A lifting shaft and a link axle cross our robot, and both need a rear support. Coordinates are (y, z) from the floor's centreline; the support's front face is at x -38.

Shaft housing: Ø38, three M4 on 46, at (-70, 104). Axle: Ø12 at (-102, 130). Each loads the support with up to 700 N in its plane, in opposite directions. Tie rods, M6: (-135, 144) and (127, 138). Two M8 sensors: (-22, 102) and (-119, 150). A control board with holes 95 × 45 sits in front, centred at (60, 128).

The pan's top is at z 15, with M5 holes at x -52, y -97, -42, 42 and 76. Its Ø10 tool holes at x -57, y -119 and 96, and the way up from them, must stay free. One deck screw, M4, comes down at x -57, y 133, z 163.

Keep clear of the wheel gearboxes, which begin at y ±115, of the wheel covers beyond them, 118 high here, and of a stepped camera drum about the origin, of radius 42 up to z 22 and 38 up to z 30. Yearly need: 1,000.

The gearboxes leave only 230 mm between them low down, yet the tie rods sit further out. So the web is 228 mm wide at the bottom and has wings above z 122, which pass 4 mm over the wheel covers. An arch 52 mm wide, with its top at z 35, clears the camera drum and splits the foot in two.

Laser-cut 2 mm DC01 steel, bent and zinc plated, holds all the hole positions in one blank. At the axle, 700 N on 12 × 2 mm is 29 MPa, which mild steel carries easily. That hole is reamed.

The feet turn to the rear and take pressed M5 nuts above the pan's holes. The deck screw has a tab of its own, 30 mm wide, bent back from the left wing's top edge. The sensors go through 8.4 mm holes, so their nuts can set the gap.

CAD program (CadQuery, mm):

```python
"""Rear plate."""

import math
import cadquery as cq

SIDES = (1, -1)
CLEARANCE = {3: 3.4, 4: 4.5, 5: 5.5, 6: 6.6}  # ISO 273 holes by screw size
CLINCH_HOLE = {3: 4.2, 4: 5.4, 5: 6.4}
ARM_X = 57
WELL_Z = 163
WELL_SIDE_Y = 133
PAN_Z = 12
PAN_T = 3
FLOOR_Z = PAN_Z + PAN_T
SHAFT, GUIDE_PIVOT = (-70, 104), (-102, 130)
ARM_PIN, GUIDE_PIN = (82, 134), (12, 156)  # far pins of the shaft's lifting arm and of the axle's link, at rest; the sensors and one tie rod are placed from them
ARM_ANGLE = math.degrees(math.atan2(ARM_PIN[1] - SHAFT[1], ARM_PIN[0] - SHAFT[0]))
GUIDE_ANGLE = math.degrees(math.atan2(GUIDE_PIN[1] - GUIDE_PIVOT[1], GUIDE_PIN[0] - GUIDE_PIVOT[0]))
GUIDE_SWING = 117.7
GUIDE_WAIST = 12
AXLE_D = 12
SHEET_T, SHEET_CORNER = 2, 4
FOLD = 2 * SHEET_T  # every bend has an inside radius of one thickness
WEB_Z = (FLOOR_Z + FOLD, WELL_Z - FOLD)
REAR_PLATE_X = -38
FLANGE_L = 26
REAR_PLATE_HALF, REAR_PLATE_WING, REAR_ARCH = 114, (148, 122), (52, 35)
REAR_FEET, REAR_FOOT_X, REAR_FOOT_YS = [(-109, -30), (30, 88)], -52, (-97, -42, 42, 76)
TAB_W, TAB_PAST = 30, 11
HOUSING_D = 38
HOUSING_PCD = 46
TIE_EAR = 11
BUFFER_D = 20
BUFFER_REACH = 32
GUIDE_RAISED = GUIDE_ANGLE + GUIDE_SWING


def polar(center, radius, angle):
    """The point at a radius and an angle in degrees from a center."""
    a = math.radians(angle)
    return (center[0] + radius * math.cos(a), center[1] + radius * math.sin(a))


TIES = [polar(polar(GUIDE_PIVOT, BUFFER_REACH, GUIDE_RAISED), (GUIDE_WAIST + BUFFER_D) / 2, GUIDE_RAISED + 90), (127, 138)]
SWITCH_D = 8
SHUT_RADIUS = 48
RAISED_RADIUS = 26
SHUT_LAG = 14  # the sensor at (-22, 102) looks at the resting arm's lower edge, which leaves it within 3 degrees of the shaft's turn; the one at (-119, 150) sees the link from 82 degrees on
SWITCHES = [polar(SHAFT, SHUT_RADIUS, ARM_ANGLE - SHUT_LAG), polar(GUIDE_PIVOT, RAISED_RADIUS, GUIDE_RAISED)]
CONTROL_HOLES = [(i * 47.5, j * 22.5) for i in SIDES for j in SIDES]
CONTROL_AT = (60, 128)
CONTROL_POSTS = [(CONTROL_AT[0] + y, CONTROL_AT[1] + z) for y, z in CONTROL_HOLES]
HOUSING_SCREWS = [polar(SHAFT, HOUSING_PCD / 2, 90 - a) for a in (0, 120, 240)]


def flange(z, out, ys, reach=FLANGE_L):
    """A square bend and its leg, toward -x. z: the web's edge; out: 1 at the web's top, -1 at its bottom."""
    bend_x = REAR_PLATE_X - FOLD
    end_x = REAR_PLATE_X - reach
    return (
        cq.Workplane("XZ", origin=(0, max(ys), 0))
        .moveTo(REAR_PLATE_X, z)
        .threePointArc(polar((bend_x, z), FOLD, out * 45), (bend_x, z + out * FOLD))
        .lineTo(end_x, z + out * FOLD)
        .lineTo(end_x, z + out * SHEET_T)
        .lineTo(bend_x, z + out * SHEET_T)
        .threePointArc(polar((bend_x, z), SHEET_T, out * 45), (bend_x + SHEET_T, z))
        .close()
        .extrude(abs(ys[1] - ys[0]))
        .edges("|Z").edges("<X").fillet(SHEET_CORNER)
    )


face, (wing, wing_z) = REAR_PLATE_X - SHEET_T, REAR_PLATE_WING
wing_end = TIES[0][0] - TIE_EAR

# wings over the wheels
plate = (
    cq.Workplane("YZ", origin=(face, 0, 0))
    .polyline([
        (-REAR_PLATE_HALF, WEB_Z[0]), (REAR_PLATE_HALF, WEB_Z[0]),
        (REAR_PLATE_HALF, wing_z), (wing, wing_z),
        (wing, WEB_Z[1]), (wing_end, WEB_Z[1]),
        (wing_end, wing_z), (-REAR_PLATE_HALF, wing_z),
    ])
    .close()
    .extrude(SHEET_T)
    .edges("|X").edges("not (>Y and >Z)").fillet(SHEET_CORNER)
)

# over the camera hood
arch = (
    cq.Workplane("YZ", origin=(face, 0, 0))
    .rect(REAR_ARCH[0], 2 * REAR_ARCH[1])
    .extrude(SHEET_T)
    .edges("|X").fillet(2 * SHEET_CORNER)
)
plate = plate.cut(arch)

# bearing housing, link axle, tie rods, the board's standoffs and the sensors
for points, diameter in (
    ([SHAFT], HOUSING_D + 0.2),
    (HOUSING_SCREWS, CLEARANCE[4]),
    ([GUIDE_PIVOT], AXLE_D),
    (TIES, CLEARANCE[6]),
    (CONTROL_POSTS, CLINCH_HOLE[3]),
    (SWITCHES, SWITCH_D + 0.4),
):
    plate = plate.cut(
        cq.Workplane("YZ", origin=(face, 0, 0)).pushPoints(points).circle(diameter / 2).extrude(SHEET_T)
    )

for ys in REAR_FEET:
    plate = plate.union(flange(WEB_Z[0], -1, ys))
plate = plate.union(flange(WEB_Z[1], 1, (wing - TAB_W, wing), ARM_X + REAR_PLATE_X + TAB_PAST))

foot_nuts = (
    cq.Workplane("XY", origin=(0, 0, FLOOR_Z))
    .pushPoints([(REAR_FOOT_X, y) for y in REAR_FOOT_YS])
    .circle(CLINCH_HOLE[5] / 2)
    .extrude(SHEET_T)
)
well_nut = (
    cq.Workplane("XY", origin=(-ARM_X, WELL_SIDE_Y, WELL_Z))
    .circle(CLINCH_HOLE[4] / 2)
    .extrude(-SHEET_T)
)

result = plate.cut(foot_nuts).cut(well_nut)
```
